We need the piece of a swivel caster that turns between two rows of 3.5 mm balls and carries the wheel. Heights are from the ground and distances from the swivel axis. The upper row has a 13 mm radius at 59.3 mm, the lower a 9.4 mm radius at 55.8 mm, and a 9 mm kingpin runs down the middle. The axle is 6 mm thick, 22 mm behind the axis and 25 mm up. The wheel is 50 mm across and 21 mm wide; its hub is 24.4 mm long and needs 0.6 mm of end float. The dolly's body starts at 65 mm. The wheel pushes up with 400 N, on wet floors; 150,000 a year.

One shell can be both ball track and wheel carrier, so I draw it from a single blank of 1.5 mm DC01 steel, then trim, pierce and zinc plate it.

The two rows lie on either side of the sheet. Between them the crown steps up toward the kingpin at 46 degrees, with a track of 1.77 mm radius on each face. Only the crown is case hardened, because only the balls need it. A 13 mm hole clears the kingpin.

A round skirt of 18 mm radius stiffens the crown and blends into two legs. They are 25 mm apart inside, which gives the hub its 0.6 mm and the tyre 2 mm a side. The legs taper to a nose of 7.5 mm radius round the axle. The 6.2 mm holes are pierced after forming, so that they line up, and bear 400 / (2 × 1.5 × 6) = 22 MPa. Edges are rounded 3 mm for the draw.

The part in FreeCAD (millimetres):

```python
"""Fork."""

import math

import FreeCAD as App
import Part
from FreeCAD import Vector

BASE_Z = 65
WHEEL_D = 50
AXLE_HOLE = 6.2
OFFSET, AXLE_Z, CROWN_Z, TAIL_Z, SKIRT_Z = 22, WHEEL_D / 2, 57.5, 56.5, 49
SHEET, FORK_W, SKIRT_R, NOSE_R = 1.5, 28, 18, 7.5
FRONT_RAKE, BACK_RAKE = 46, 13  # the legs' edges, from upright
FORK_EDGE, FORK_BLEND = 3, 1.5
BALL_D = 3.5
UPPER_R = 13
STEP_ANGLE = 46
CROWN_HOLE = 13
TRACK = BALL_D / 2 + 0.02


def arc(x, z, radius, start, end):
    """An arc in the XZ plane about (x, z), its angles in degrees from +X towards +Z."""
    angles = [math.radians(a) for a in (start, (start + end) / 2, end)]
    points = [Vector(x + radius * math.cos(a), 0, z + radius * math.sin(a)) for a in angles]
    return Part.Arc(*points).toShape()


def fork_form(inset):
    """The fork's outside before it is trimmed; with an inset of one sheet, its inside."""
    tail_top = TAIL_Z - inset
    width = FORK_W - 2 * inset
    tail = Part.makeBox(2 * OFFSET, width, tail_top, Vector(0, -width / 2, 0))
    long_edges = [
        e for e in tail.Edges
        if e.CenterOfMass.z > tail_top - 0.01 and abs(e.CenterOfMass.y) > 1
    ]
    tail = tail.makeFillet(FORK_EDGE - inset, long_edges)

    skirt_r, top, edge = SKIRT_R - inset, CROWN_Z - inset, FORK_EDGE - inset
    run = math.sin(math.radians(STEP_ANGLE))
    rise = 1 - math.cos(math.radians(STEP_ANGLE))
    lower = (UPPER_R - (2 * TRACK + SHEET) * run, top + (2 * TRACK + SHEET) * rise)
    upper_bend, lower_bend = TRACK + inset, TRACK + SHEET - inset
    profile = Part.Wire([
        Part.makePolygon([
            Vector(lower[0], 0, lower[1]),
            Vector(0, 0, lower[1]),
            Vector(0, 0, 0),
            Vector(skirt_r, 0, 0),
            Vector(skirt_r, 0, top - edge),
        ]),
        arc(skirt_r - edge, top - edge, edge, 0, 90),
        Part.makeLine(Vector(skirt_r - edge, 0, top), Vector(UPPER_R, 0, top)),
        arc(UPPER_R, top + upper_bend, upper_bend, 270, 270 - STEP_ANGLE),
        arc(lower[0], lower[1] - lower_bend, lower_bend, 90 - STEP_ANGLE, 90),
    ])
    form = Part.Face(profile).revolve(Vector(0, 0, 0), Vector(0, 0, 1), 360)
    form = form.fuse(tail).removeSplitter()

    # the seam where the tail leaves the skirt
    seam = [
        e for e in form.Edges
        if SKIRT_R / 2 < e.CenterOfMass.x < SKIRT_R and 1 < e.CenterOfMass.z < tail_top + 0.1
    ]
    return form.makeFillet(FORK_BLEND + inset, seam)


def leg_outline():
    """The fork from the side."""
    front, back = math.radians(FRONT_RAKE), math.radians(BACK_RAKE)
    nose_front = (OFFSET - NOSE_R * math.cos(front), AXLE_Z - NOSE_R * math.sin(front))
    nose_back = (OFFSET + NOSE_R * math.cos(back), AXLE_Z + NOSE_R * math.sin(back))
    return Part.Wire([
        Part.makePolygon([
            Vector(nose_back[0], 0, nose_back[1]),
            Vector(nose_back[0] - (BASE_Z - nose_back[1]) * math.tan(back), 0, BASE_Z),
            Vector(-2 * SKIRT_R, 0, BASE_Z),
            Vector(-2 * SKIRT_R, 0, SKIRT_Z),
            Vector(nose_front[0] - (SKIRT_Z - nose_front[1]) * math.tan(front), 0, SKIRT_Z),
            Vector(nose_front[0], 0, nose_front[1]),
        ]),
        arc(OFFSET, AXLE_Z, NOSE_R, 180 + FRONT_RAKE, 360 + BACK_RAKE),
    ])


legs = Part.Face(leg_outline()).extrude(Vector(0, 2 * FORK_W, 0))
legs.translate(Vector(0, -FORK_W, 0))
axle_hole = Part.makeCylinder(
    AXLE_HOLE / 2, 2 * FORK_W, Vector(OFFSET, -FORK_W, AXLE_Z), Vector(0, 1, 0)
)
legs = legs.cut(axle_hole)
crown_hole = Part.makeCylinder(CROWN_HOLE / 2, BASE_Z)

fork = fork_form(0).cut(fork_form(SHEET)).common(legs).cut(crown_hole)

result = fork
Part.show(result)
```
